Ahead of the aileron, the wing of an unmanned aeroplane is open at the back and needs closing, so that its thin polycarbonate skins act as a tube against twist. The outer half of that gap runs between two ribs 523 mm apart along the hinge line. The skins' inner faces are 17.7 mm apart at the inner end and 17.2 at the outer. A third rib ends against the closure's front near the middle. The aileron's round nose has a radius of 8.3 mm about its hinge and mustn't be touched. Expect a twist of about 10 N m on a closed section of some 8,000 mm², from -15 to +40 °C. Both wings need one, so 60 a year.

The twist makes a shear flow of 10,000 / (2 × 8,000) = 0.6 N/mm. In a sheet of 1.5 mm that is 0.4 MPa, so strength doesn't choose the material; temperature does. The piece is glued to both skins along half a metre, and plywood or aluminium would shear that glue as the skins grow. I use the skins' own polycarbonate, which grows with them.

It is a plain strip routed from sheet, 17.4 mm high at the inner end and 16.9 at the outer, so that 0.15 mm is left for glue above and below. A laser would scorch the polycarbonate on the very edges that take the glue. It ends about 0.5 mm short of the two ribs. Its rear face lies 9.3 mm ahead of the hinge, which leaves 1 mm to the aileron's nose.

CAD program (CadQuery, mm):

```python
"""Outer web, drawn flat as for the starboard wing: x runs outboard along the hinge line from its inner end, y up from the wing's chord, z aft from its front face."""

import math
import cadquery as cq

BOND = 0.15
RIM = 0.08  # half the bond line between the upper and lower skin
PLY = 4
KINK = 1300
LEADING = (-190, 0.092, 0.175)  # at the centre line; sweep inside and outside the kink
TRAILING = (291, 0.052)
HALF_THICKNESS, CAMBER = 0.051, 0.033  # shares of the chord
WING_WALL = {1: 1.4, -1: 0.95}  # upper and lower skin
WEB_T = 1.5
RIB_Y = (91, 340, 600, 853, 1085, 1373, 1640, 1899)
AILERON = (860, 1891, 72, 8.3)  # inner and outer end, chord behind the hinge, nose radius


def cos(degrees):
    return math.cos(math.radians(degrees))


def leading(y):
    return LEADING[0] + LEADING[1] * min(y, KINK) + LEADING[2] * max(y - KINK, 0)


def trailing(y):
    return TRAILING[0] + TRAILING[1] * y


def thickness_at(u):
    """The four-digit NACA thickness form, 1 at its thickest."""
    return 10 * (0.2969 * u ** 0.5 - 0.126 * u - 0.3516 * u ** 2 + 0.2843 * u ** 3 - 0.1036 * u ** 4)


def camber_at(u):
    """The mean line's form: 1 at a quarter of the chord, and level at the trailing edge."""
    return 256 / 27 * u * (1 - u) ** 3


def share(y, x):
    return (x - leading(y)) / (trailing(y) - leading(y))


def wing_height(y, u, way):
    """The height of the upper (way 1) or lower (-1) surface over the chord, at the share u of it."""
    return (trailing(y) - leading(y)) * (CAMBER * camber_at(u) + way * HALF_THICKNESS * thickness_at(u)) + way * (WING_WALL[way] + RIM + 0.1) * u


HINGE_SWEEP = math.degrees(math.atan(TRAILING[1]))
WEB_X = -AILERON[3] - 1  # rear face of the web, from the hinge


def hinge_at(y):
    """The x of the aileron's hinge line, in the wing's frame."""
    return trailing(y) - AILERON[2] / cos(HINGE_SWEEP)


WEBS = ((RIB_Y[3] + PLY + 0.5, RIB_Y[5] - 0.5), (RIB_Y[5] + PLY + 0.5, RIB_Y[7] - 0.5))
number = 2

start, end = WEBS[number - 1]
stations = [start, *[KINK] * (start < KINK < end), end]


def height(y, way):
    return wing_height(y, share(y, hinge_at(y) + WEB_X), way) - way * (WING_WALL[way] + BOND)


corners = [((y - start) / cos(HINGE_SWEEP), height(y, way)) for way in (-1, 1) for y in stations[::-way]]

result = cq.Workplane("XY").polyline(corners).close().extrude(WEB_T)
```
